The lowest bearers of a battery rack lie on a crossmember that rests on the floor, so they can't be fixed from below. This part stands on the crossmember behind a bearer's end and holds it by one M8 bolt from the rear. The bolt's axis is 20 mm above the crossmember's top. The bolt has a serrated flange 18 mm across and runs into a rivet nut with a 16 mm head, which rests against this part.

The bearer is 40 mm high, and blocks slide over it, so nothing may stand higher. Its weight must stay on the crossmember, whose flat top is 42 mm wide. Allow for a 250 N horizontal push at the bolt, and for an earth path through the joint. A year's need is 1800.

A small upright plate does this, laser-cut from 3 mm S235 and welded along its lower edge. It is 30 mm wide, which fits the crossmember's flat, and 32 mm high, which keeps it 8 mm below the blocks.

The hole is 10 mm for an M8 bolt. That 1 mm of play all round lets the bearer settle on the crossmember, so the plate carries no weight. Around the 18 mm flange, 6 mm of plate remains at each side and 3 mm above. The top corners have a radius of 5 mm.

A 250 N push, 20 mm up, bends the foot of the plate to 250 x 20 / 45 = 111 N/mm². Both faces round the hole are masked from the powder coat, so that the bolt's teeth and the nut's head touch bare steel.

CAD program (OpenSCAD, mm):

```openscad
// Cleat. Origin: in the middle of the edge that is welded, on the face toward the bearer; y is its height.

$fn = 96;

BEARER_H = 40;
CLEAT_W = 30;
CLEAT_H = 32;
CLEAT_T = 3;
CLEAT_R = 5;
CLEAT_HOLE_D = 10;  // ISO 273 coarse: takes up the span, and lets the bearer lie on the crossmember
CLEAT_BOLT_Z = BEARER_H / 2;  // above the crossmember

module outline() {
    difference() {
        hull() {
            translate([-CLEAT_W / 2, 0])
                square([CLEAT_W, CLEAT_H - CLEAT_R]);
            for (side = [-1, 1])
                translate([side * (CLEAT_W / 2 - CLEAT_R), CLEAT_H - CLEAT_R])
                    circle(r = CLEAT_R);
        }
        translate([0, CLEAT_BOLT_Z])
            circle(d = CLEAT_HOLE_D);
    }
}

linear_extrude(height = CLEAT_T)
    outline();
```
